One person carries a 19 kg robotic mower by this handle at its tail, with the machine hanging nose down; allow twice the weight, 370 N, pulling rearward at the grip. Taking x rearward from the rear axle and z up from the ground, it stands on a ledge at z 143, is held by four 3.9 mm screws from below at (55, ±103) and (91, ±102), and fits round a battery box that ends at x 94 and is 156 mm wide there, 168 mm ahead of x 46, while a lid screw on a 13 mm ear rises to z 168.2 at (73, ±98). The lid's flange runs round the box out to x 100.5 and y ±92, up to z 165, and under the handle a rear bar reaches back to x 132, its top at z 138 to 139.5. The handle's top lies flush with a cover at z 172 that ends at x 45.8, gloved hands use it outdoors in all weather, and 10,000 are needed a year.

A pull of 370 N in wet hands and weather calls for a stiff, tough piece, so the handle is injection moulded in PA6-GF30. It is a channel open from below with walls of 2.5 to 3 mm, which gives depth without thick sections and lets the tool open straight. The hollow also takes in the lid screws, whose heads stay 0.8 mm under the top wall.

The hand hole is 136 mm wide at the grip, enough for a glove, and 56 mm deep, from x 105 to x 161. The rear bar lies under its front half, so the grip stands well behind the bar: the gap between them is about 31 mm, and gloved fingers, some 25 mm thick, can close round the grip. With the grip 20 mm further forward the gap would be less than 14 mm, and they couldn't. The price is a mower 20 mm longer, as the handle now ends at x 178. The grip is about 16 mm thick and 29 mm high. Taken as a beam over the hole, it sees 370 x 136 / 4 = 12.6 N m; with a section modulus of about 890 mm³ that is 14 MPa, far below what the material bears. Five cross ribs keep its two walls from spreading.

Four bosses take the screws from below, so none shows on top. The upper edges are rounded to 2 mm for the hand.

CAD program (CadQuery, mm):

```python
"""Handle."""

from math import acos, radians, sin, tan
import cadquery as cq

WALL, SKIN = 3.0, 2.5  # outer walls and top; wall round the hand hole
DRAFT, RIB_DRAFT = tan(radians(1.0)), tan(radians(0.6))
BOSS_D = 8.0
PILOT_D = 3.1
SHELF_Z = 172
BOX_PLAN = [(94, 78, 12), (50, 78, 2), (46, 84, 2), (-21, 84, 4)]
HANDLE_PLAN = [(178, 86, 22), (100, 114, 80), (46, 114)]
HANDLE_HOLE = [(161, 68, 8), (105, 86, 6)]  # gloved fingers pass between the rear bar and the grip
HANDLE_BOTTOM_Z, HANDLE_SCREWS = 143, [(55, 103), (91, 102)]
SIDES = (-1, 1)  # left, right


def both(points):
    """Each point of the right side, and its twin on the left."""
    return [(x, side * y) for x, y in points for side in SIDES]


def closed(half):
    """A symmetric outline from its right half, which runs from the tail to the nose."""
    return [*half, *[(p[0], -p[1], *p[2:]) for p in reversed(half)]]


def oblong(x, y, length, width, radius=0):
    """Corners of a rectangle about x, y."""
    return [(x + a * length / 2, y + b * width / 2, radius) for a, b in ((1, -1), (1, 1), (-1, 1), (-1, -1))]


def moved_in(corners, inset):
    """The corners (x, y, radius) of a counter-clockwise outline whose sides lie further in."""
    count, spots = len(corners), [cq.Vector(c[0], c[1]) for c in corners]
    result = []
    for k, corner in enumerate(corners):
        before, after = (spots[k] - spots[k - 1]).normalized(), (spots[(k + 1) % count] - spots[k]).normalized()
        turn = before.cross(after).z
        spot = spots[k] + (after - before) * (inset / turn)
        shrink = inset if turn > 0 else -inset
        result.append((spot.x, spot.y, max(corner[2] - shrink, 0.5) if corner[2:] and corner[2] else 0))
    return result


def outline(corners, inset, z):
    """A wire through corners (x, y, radius) at a height."""
    corners = moved_in(corners, inset)
    spots, bends = [cq.Vector(c[0], c[1], z) for c in corners], []
    for k, spot in enumerate(spots):
        back, ahead = (spots[k - 1] - spot).normalized(), (spots[(k + 1) % len(spots)] - spot).normalized()
        radius, half = corners[k][2], acos(back.dot(ahead)) / 2
        bends.append((
            spot + back * (radius / tan(half)),
            spot + (back + ahead).normalized() * (radius / sin(half) - radius),
            spot + ahead * (radius / tan(half)),
        ))
    edges = []
    for corner, bend, following in zip(corners, bends, bends[1:] + bends[:1]):
        if corner[2]:
            edges.append(cq.Edge.makeThreePointArc(*bend))
        edges.append(cq.Edge.makeLine(bend[2], following[0]))
    return cq.Wire.assembleEdges(edges)


def tapered(corners, *levels):
    """A drafted block on an outline; each level is (height, inset)."""
    return cq.Workplane(obj=cq.Solid.makeLoft([outline(corners, inset, height) for height, inset in levels], True))


def peg(x, y, z0, z1, d, draft):
    """A round post or hole that is d across at z0, and grows toward z1 by its draft."""
    length = z1 - z0
    return cq.Workplane(obj=cq.Solid.makeCone(d / 2, d / 2 + draft * length, length, cq.Vector(x, y, z0), cq.Vector(0, 0, 1)))


def pilot(x, y, mouth, end, d=PILOT_D):
    """The cored hole of a thread-forming screw."""
    return peg(x, y, mouth, end, d, -RIB_DRAFT)


def rib(x0, x1, y, z_tip, z_root, thickness=1.5, draft=RIB_DRAFT):
    """A straight drafted rib along x, of that thickness at its tip."""
    return tapered(oblong((x0 + x1) / 2, y, x1 - x0, thickness), (z_tip, 0), (z_root, -draft * (z_root - z_tip)))


depth, under = SHELF_Z - HANDLE_BOTTOM_Z, SHELF_Z - WALL
lean = 2 * DRAFT * depth

handle = (
    tapered(closed(HANDLE_PLAN), (HANDLE_BOTTOM_Z, 0), (SHELF_Z, lean))
    .cut(tapered(closed(HANDLE_HOLE), (HANDLE_BOTTOM_Z, 0), (SHELF_Z, -lean)))
    .edges(">Z")
    .fillet(2)
)
channel = tapered(
    closed([*HANDLE_PLAN[:-1], (30, HANDLE_PLAN[-1][1])]), (HANDLE_BOTTOM_Z, WALL), (under, WALL + lean)
).cut(tapered(closed(HANDLE_HOLE), (HANDLE_BOTTOM_Z, -SKIN), (under, -SKIN - lean)))
handle = handle.cut(channel)
handle = handle.cut(tapered(closed(BOX_PLAN), (160, -0.5), (175, -0.8)))  # round the battery box

# Cross ribs in the grip, and bosses for four screws from below
for y in (-50, -25, 0, 25, 50):
    handle = handle.union(rib(HANDLE_HOLE[0][0] + 1.5, HANDLE_PLAN[0][0] - 2, y, HANDLE_BOTTOM_Z + 4, under + 1))
for x, y in both(HANDLE_SCREWS):
    handle = handle.union(peg(x, y, HANDLE_BOTTOM_Z, under + 1, BOSS_D, RIB_DRAFT))
for x, y in both(HANDLE_SCREWS):
    handle = handle.cut(pilot(x, y, HANDLE_BOTTOM_Z, under))

result = handle
```
